- Fixed housing of a small air slide: cylinder, guide seat and mount. 1,200 a year.
- Datum: mid-width x, rear face y, base z.
- Piston seals run in an 11.13 mm bore at z 9.2, at 7 bar. End caps have 12.6 mm flanges and 11.6 mm spigots with 10 x 1 O-rings.
- Guide bars, 2.54 mm square and 35.3 long, stand on a corner; outer corners at x ±7.05, z 25.4. Roll moment 3.4 N m. Up to 0.01 mm side play must be closed from outside.
- The table's foot is 7.7 wide, underside z 20.8. Its 5.4 mm boss reaches z 19.95 and its pin z 16.5, moving from y 15.6 to 28.3 between #6-32 screws at z 18.
- Two 4 mm round sensors lie along the right side.
- Air: #10-32 left, #3-56 rear.
- Mounting: #4-40 and 3/32 in dowels, rear on 17.46 x 15.88, bottom #4-40 on 15.88 x 19.05.

Nearly every face carries a hole or a seat, so the body is milled from 6061-T6 bar and hard anodised for wear in the bore.

The channel is 8.2 mm wide, 0.25 mm clear of the foot on each side. Both 90 degree seats are cut in one clamping, since their spacing sets the guide's fit. A 0.7 mm slit, 5.6 mm deep from the right, leaves a 1.2 mm web as a hinge. Three #4-40 holes from above let screws and dowels spread the slit, which tips the seat inward and closes the play.

The stop slot is 6 mm wide. Its floor at z 16.15 leaves 1.1 mm of metal over the cylinder's widened front end, and 0.5 mm over the front air hole. Each bore end opens to 11.7 mm with 30 degree ramps, so no seal is cut on an air hole. Cap seats are 12.7 mm, with grooves for retaining rings.

The sensor slots are 4.2 mm round and open 2.9 mm at the side, so a sensor can't fall out sideways.

CAD program (FreeCAD, mm):

```python
"""Body."""

import math
import FreeCAD as App
import Part
from FreeCAD import Vector


class Thread:
    def __init__(self, d, pitch, drill):
        self.d, self.pitch, self.drill = d, pitch, drill


INCH = 25.4
M2 = Thread(2, 0.4, 1.6)
UNF3 = Thread(0.099 * INCH, INCH / 56, 2.05)  # 3-56 UNF
UNC4 = Thread(0.112 * INCH, INCH / 40, 2.25)  # 4-40 UNC
UNC6 = Thread(0.138 * INCH, INCH / 32, 2.7)  # 6-32 UNC
UNF10 = Thread(0.190 * INCH, INCH / 32, 4)  # 10-32 UNF
DOWEL_D = 2.4  # slip fit for 3/32 in dowels
REAM_STOCK = 0.2
DRILL_POINT = 140
EDGE = 0.2  # edge break
MOUTH = 0.15  # countersink of the holes in outer faces, a side
SEAL_RAMP = 30  # slope of the lead-ins that a seal climbs
STROKE = INCH / 2
BODY_W, BODY_L, BODY_H = 21.84, 38.1, 28.58
MIDDLE = BODY_L / 2
CHANNEL_W, CHANNEL_Z = 8.2, 20.4
SLIT_W, SLIT_X = 0.7, 5.3  # frees the right shoulder; the web beside the channel is its hinge
SENSOR_SLOT_D, SENSOR_SLOT_X, SENSOR_SLOT_Z = 4.2, 9.4, (12.7, 7.62)  # C-slots for 4 mm round sensors
REAR_PITCH_X, REAR_PITCH_Z, REAR_LOW_Z = 17.46, 15.88, 2.75
REAR_MOUTH_D = 3
REAR_THREAD_DEPTH, REAR_DRILL_DEPTH, REAR_DOWEL_DEPTH = 3.8, 4.8, 3.2  # the upper thread ends short of the rear preload dowel
FOOT_PITCH_X, FOOT_PITCH_Y, FOOT_DOWEL_PITCH = 15.88, 19.05, 6.35  # bottom holes
FOOT_THREAD_DEPTH, FOOT_DOWEL_DEPTH = 4.8, 3.2
BORE_D, BORE_Z = 11.13, 9.2
CAP_SEAT_D, CAP_MOUTH_D = 12.7, 13
RING_GROOVE_D, RING_GROOVE_W, RING_GROOVE_Y = 13.4, 0.8, 1  # for a 1/2 in internal snap ring
RELIEF_D, RELIEF_MOUTH_D, BORE_MOUTH_D = 11.7, 12.1, 11.6
CAP_FLANGE_T = 0.8
CAP_Y = RING_GROOVE_Y + RING_GROOVE_W
CAP_SEAT_DEPTH = CAP_Y + CAP_FLANGE_T
PISTON_GAP = 0.5  # to each cap, when the pin is on its stop
PORT_Y, PORT_PITCH, PORT_Z = 5.8, 23.1, 14.9
PORT_THREAD_DEPTH, PORT_DRILL_DEPTH = 4.8, 6  # the thin wall to the relief has the same air on both sides
REAR_PORT_X = 5.6
REAR_PORT_Z = 16.3
REAR_PORT_THREAD_DEPTH = 4.2
GALLERY_DEPTH = PORT_Y  # the left joins the rear side port; the right goes through, and is plugged in front
FEED_D, FEED_ENDS_X = 1.5, (1.5, 6)  # on each side port's axis, through the crown of the relief; the front one goes on to the right gallery
RELIEF_PAST_PORT = 0.9
RELIEF_DEPTHS = (PORT_Y + RELIEF_PAST_PORT, BODY_L - PORT_Y - PORT_PITCH + RELIEF_PAST_PORT)
GUIDE_Z, SEAT_X = 25.4, 7.05  # the corner of each V seat
WAY_Y = 1.3
KEEPER_X, KEEPER_Z, KEEPER_SEAT_D = 6.5, 22.95, 4.6  # heads of M2 screws keep the guide bars and their roller cages in
KEEPER_THREAD_DEPTH = 4.7
PRELOAD_X, PRELOAD_PITCH, PRELOAD_MOUTH_D = 8.95, 13.3, 3.3
PRELOAD_THREAD_DEPTH = 4.6
PRELOAD_DRILL_DEPTH = BODY_H - CHANNEL_Z - SLIT_W + 0.1
STOP_Z = 18
STOP_PIN_D = 3.18
STOP_PIN_Y = 15.6
STOP_SLOT_W, STOP_SLOT_Z = 6, 16.15
STOP_SLOT_Y, STOP_SLOT_L = STOP_PIN_Y + STROKE / 2, STROKE + STOP_SLOT_W + 2 * PISTON_GAP
STOP_HOLE_DEPTHS = (STOP_PIN_Y - STOP_PIN_D / 2, BODY_L - STOP_PIN_Y - STROKE - STOP_PIN_D / 2)  # to each screw's point
SIDES = (-1, 1)
# Rotations that turn +z to each side
UP = App.Rotation()
DOWN = App.Rotation(Vector(0, 1, 0), 180)
REARWARD = App.Rotation(Vector(1, 0, 0), 90)
FORWARD = App.Rotation(Vector(1, 0, 0), -90)
LEFTWARD = App.Rotation(Vector(0, 1, 0), -90)
REAR_THREADS = [(s * REAR_PITCH_X / 2, 0, REAR_LOW_Z + (s > 0) * REAR_PITCH_Z) for s in SIDES]
REAR_DOWELS = [(-x, y, z) for x, y, z in REAR_THREADS]
REAR_PORTS = [(s * REAR_PORT_X, 0, REAR_PORT_Z) for s in SIDES]
SIDE_PORTS = [(-BODY_W / 2, y, PORT_Z) for y in (PORT_Y, PORT_Y + PORT_PITCH)]
FOOT_THREADS = [(s * FOOT_PITCH_X / 2, MIDDLE + t * FOOT_PITCH_Y / 2, 0) for s in SIDES for t in SIDES]
FOOT_DOWELS = [(s * FOOT_PITCH_X / 2, MIDDLE - s * FOOT_DOWEL_PITCH / 2, 0) for s in SIDES]
PRELOAD_HOLES = [(PRELOAD_X, MIDDLE + k * PRELOAD_PITCH, BODY_H) for k in (-1, 0, 1)]
BODY_ENDS = ((0, REARWARD), (BODY_L, FORWARD))


def point_length(d):
    return d / 2 / math.tan(math.radians(DRILL_POINT / 2))


def drill_depth(thread, depth):
    """How deep a blind hole is drilled for a thread of that depth."""
    return round(depth + 1.5 * thread.pitch + 0.1, 1)


def reamer_drill(d, depth):
    """Diameter and depth of the hole that a reamer follows."""
    return round(d - REAM_STOCK, 1), depth + 0.6


def placed(cutter, side, *points):
    """Copies of a cutter at places on a face, with z along its normal."""
    return [cutter.transformed(App.Placement(Vector(*p), side).toMatrix()) for p in points]


def outline(*points):
    """A closed figure through the points."""
    return Part.Face(Part.makePolygon([*points, points[0]]))


def stepped_hole(*steps):
    """Cutter of a hole below the origin, given as (diameter, depth) from its mouth down."""
    steps = steps if steps[-1][0] == 0 else (*steps, (0, steps[-1][1]))
    section = outline(Vector(0, 0, 0), *(Vector(-d / 2, 0, -depth) for d, depth in steps))
    return section.revolve(Vector(0, 0, 0), Vector(0, 0, 1), 360)


def through(rear, front):
    """Steps of a hole along the whole body, from the steps at its two ends."""
    return (*rear, *((d, BODY_L - depth) for d, depth in reversed(front)))


def lead_in(d, mouth=None, at=0):
    mouth = mouth or d + 2 * MOUTH
    return (mouth, at), (d, at + (mouth - d) / 2)


def ramp_length(d, end_d):
    """Length of a seal's lead-in between two diameters."""
    return abs(end_d - d) / 2 / math.tan(math.radians(SEAL_RAMP))


def seal_lead_in(d, mouth, at=0):
    return (mouth, at), (d, at + ramp_length(d, mouth))


def drilled(d, depth):
    return (d, depth), (0, depth + point_length(d))


def threaded(thread, depth, mouth=None):
    return (*lead_in(thread.d, mouth), (thread.d, depth), (thread.drill, depth))


def tapped_hole(thread, depth, deep=None, mouth=None):
    deep = deep or drill_depth(thread, depth)
    return stepped_hole(*threaded(thread, depth, mouth), *drilled(thread.drill, deep))


def reamed_hole(d, depth):
    pilot, deep = reamer_drill(d, depth)
    return stepped_hole(*lead_in(d), (d, depth), (pilot, depth), *drilled(pilot, deep))


def bore_end(relief):
    """Cap seat with ring groove, relief and mouth of the bore."""
    return (*seal_lead_in(CAP_SEAT_D, CAP_MOUTH_D), (CAP_SEAT_D, RING_GROOVE_Y), (RING_GROOVE_D, RING_GROOVE_Y),
            (RING_GROOVE_D, CAP_Y), (CAP_SEAT_D, CAP_Y), (CAP_SEAT_D, CAP_SEAT_DEPTH),
            *seal_lead_in(RELIEF_D, RELIEF_MOUTH_D, CAP_SEAT_DEPTH), (RELIEF_D, relief),
            *seal_lead_in(BORE_D, BORE_MOUTH_D, relief))


body = Part.makeBox(BODY_W, BODY_L, BODY_H, Vector(-BODY_W / 2, 0, 0))
body = body.makeChamfer(EDGE, body.Edges)
cutters = []

# Channel with its two V seats, preload slit and sensor slots
half = CHANNEL_W / 2
seat_h = SEAT_X - half
right = [(half, CHANNEL_Z), (half, GUIDE_Z - seat_h), (SEAT_X, GUIDE_Z), (half, GUIDE_Z + seat_h), (half, CHANNEL_Z + BODY_H)]
left = [(-x, z) for x, z in reversed(right)]
channel = outline(*(Vector(x, 0, z) for x, z in right + left))
cutters.append(channel.extrude(Vector(0, BODY_L, 0)))
cutters.append(Part.makeBox(BODY_W, BODY_L, SLIT_W, Vector(SLIT_X, 0, CHANNEL_Z)))
sensor_slot = Part.makeCylinder(SENSOR_SLOT_D / 2, BODY_L)
cutters += placed(sensor_slot, FORWARD, *((SENSOR_SLOT_X, 0, z) for z in SENSOR_SLOT_Z))

# Slot for the stop pin
r = STOP_SLOT_W / 2
y0 = STOP_SLOT_Y - STOP_SLOT_L / 2 + r
y1 = STOP_SLOT_Y + STOP_SLOT_L / 2 - r
z = STOP_SLOT_Z
stop_slot = Part.Wire([
    Part.LineSegment(Vector(r, y0, z), Vector(r, y1, z)).toShape(),
    Part.Arc(Vector(r, y1, z), Vector(0, y1 + r, z), Vector(-r, y1, z)).toShape(),
    Part.LineSegment(Vector(-r, y1, z), Vector(-r, y0, z)).toShape(),
    Part.Arc(Vector(-r, y0, z), Vector(0, y0 - r, z), Vector(r, y0, z)).toShape(),
])
cutters.append(Part.Face(stop_slot).extrude(Vector(0, 0, CHANNEL_Z - STOP_SLOT_Z)))

# Bore, with a cap seat and relief at each end
bore = stepped_hole(*through(*(bore_end(relief) for relief in RELIEF_DEPTHS)))
cutters += placed(bore, REARWARD, (0, 0, BORE_Z))

# Each end: stroke screw, seats of the retaining screws
deep = WAY_Y + KEEPER_THREAD_DEPTH
keeper_hole = stepped_hole((KEEPER_SEAT_D, 0), (KEEPER_SEAT_D, WAY_Y), (M2.d, WAY_Y), (M2.d, deep), (M2.drill, deep),
                           *drilled(M2.drill, drill_depth(M2, deep)))
for (y, side), stop_depth in zip(BODY_ENDS, STOP_HOLE_DEPTHS):
    cutters += placed(stepped_hole(*lead_in(UNC6.d), (UNC6.d, stop_depth)), side, (0, y, STOP_Z))
    cutters += placed(keeper_hole, side, *((s * KEEPER_X, y, KEEPER_Z) for s in SIDES))

# Preload screws, down into the slit
cutters += placed(tapped_hole(UNC4, PRELOAD_THREAD_DEPTH, PRELOAD_DRILL_DEPTH, PRELOAD_MOUTH_D), UP, *PRELOAD_HOLES)

# Air
for port, end_x in zip(SIDE_PORTS, FEED_ENDS_X):
    cutters += placed(tapped_hole(UNF10, PORT_THREAD_DEPTH, PORT_DRILL_DEPTH), LEFTWARD, port)
    cutters += placed(stepped_hole((FEED_D, 0), *drilled(FEED_D, BODY_W / 2 + end_x)), LEFTWARD, port)
left_port, right_port = REAR_PORTS
cutters += placed(tapped_hole(UNF3, REAR_PORT_THREAD_DEPTH, GALLERY_DEPTH), REARWARD, left_port)
gallery_end = threaded(UNF3, REAR_PORT_THREAD_DEPTH)
cutters += placed(stepped_hole(*through(gallery_end, gallery_end)), REARWARD, right_port)

# Mounting holes, rear and bottom
cutters += placed(tapped_hole(UNC4, REAR_THREAD_DEPTH, REAR_DRILL_DEPTH, REAR_MOUTH_D), REARWARD, *REAR_THREADS)
cutters += placed(reamed_hole(DOWEL_D, REAR_DOWEL_DEPTH), REARWARD, *REAR_DOWELS)
cutters += placed(tapped_hole(UNC4, FOOT_THREAD_DEPTH), DOWN, *FOOT_THREADS)
cutters += placed(reamed_hole(DOWEL_D, FOOT_DOWEL_DEPTH), DOWN, *FOOT_DOWELS)

for cutter in cutters:
    body = body.cut(cutter)

result = body.removeSplitter()
Part.show(result)
```
